Cover for the button cell of a toy, to be opened only with a screwdriver. Its screw must stay with it under a pull of 20 N.

Datum: x forward, z up from the body's seam, in mm. The belly's outside is at z -7. The recess is 1.2 deep, from x -11.95 to 12.55; it is 14.7 wide ahead of x -3.5 and narrows to 4.7 at the rear. The cell rests on the cover at z -5.8, pressed down with 1.4 N. In front, two windows, 2.3 wide at y ±5.2, open over the belly's floor up to z -3.8 and forward to x 13.8.

An M2 x 8 pan-head screw, head 4 x 1.6, goes up at x -8.3, its head seated at z -5.3. A washer 3.6 across sits on its thread. Round the screw there is room 6.6 across up to z -4.3. 500,000 a year.

One screw is enough if the other end hooks in. The door is a 1.2 mm ABS plate that fills the recess with 0.15 mm all round. Two hooks, 2 mm wide, reach 1.2 mm forward over the belly's floor. Their undersides lie level with the plate's inner face, and the mould parts there, so they need no slide.

The screw's head would stand out of a 1.2 mm plate. A boss 6 mm across therefore rises to z -4.3, and the head sinks into a well 1.7 mm deep, 0.1 mm below the surface. Between well and boss top 1 mm of plastic remains, with a 2.2 mm hole. The head can't pass it one way nor the 3.6 mm washer the other, so the screw can slide but stays in the door. The hold at 20 N depends on the washer's grip and has to be tested.

The part in CadQuery (millimetres):

```python
"""Cell door."""

import math
import cadquery as cq

WALL = 1.2
RIB = 1.0
DRAFT = 1
BELLY = -7
FLOOR = BELLY + WALL
SCREW_HOLE_D = 2.2
WELL_D = 4.4
DOOR_FRONT = 12.4
DOOR_SHOULDER = -3.5
DOOR_REAR = -11.8
DOOR_W = 14.4
DOOR_REAR_W = 4.4
DOOR_R = 1
DOOR_SCREW_X = -8.3
DOOR_BOSS_D = 6.3
DOOR_SEAT = BELLY + 1.7
DOOR_BOSS_TOP = DOOR_SEAT + RIB
HOOK_Y, HOOK_W, HOOK_REACH = 5.2, 2, 1.2


def post(x, y, d, low, high, spread=DRAFT):
    """A round boss or core pin, d across at its top; it spreads downward by its draft."""
    foot = d / 2 + (high - low) * math.tan(math.radians(spread))
    return cq.Workplane(obj=cq.Solid.makeCone(foot, d / 2, high - low, pnt=cq.Vector(x, y, low)))


def door_body():
    half = [(DOOR_REAR, -DOOR_REAR_W / 2), (DOOR_SHOULDER, -DOOR_W / 2), (DOOR_FRONT, -DOOR_W / 2)]
    door = (
        cq.Workplane("XY", origin=(0, 0, BELLY))
        .polyline(half + [(x, -y) for x, y in half[::-1]])
        .close()
        .extrude(WALL)
        .edges("|Z")
        .fillet(DOOR_R)
        .union(post(DOOR_SCREW_X, 0, DOOR_BOSS_D - 0.3, FLOOR, DOOR_BOSS_TOP, 5 * DRAFT))
    )
    # the hooks reach over the belly's floor
    for y in (HOOK_Y, -HOOK_Y):
        hook = (
            cq.Workplane("XZ", origin=(DOOR_FRONT, y, FLOOR))
            .polyline([(-RIB - 0.2, 0), (HOOK_REACH - 0.3, 0), (HOOK_REACH, 0.3), (HOOK_REACH, RIB + 0.1), (-RIB, RIB + 0.1)])
            .close()
            .extrude(HOOK_W / 2, both=True)
        )
        door = door.union(hook)
    return door


def door_well():
    """The screw's head lies sunk in the door."""
    hole = cq.Workplane("XY", origin=(DOOR_SCREW_X, 0, DOOR_SEAT)).circle(SCREW_HOLE_D / 2).extrude(RIB)
    return post(DOOR_SCREW_X, 0, WELL_D - 0.2, BELLY - 1, DOOR_SEAT).union(hole)


result = door_body().cut(door_well())
```
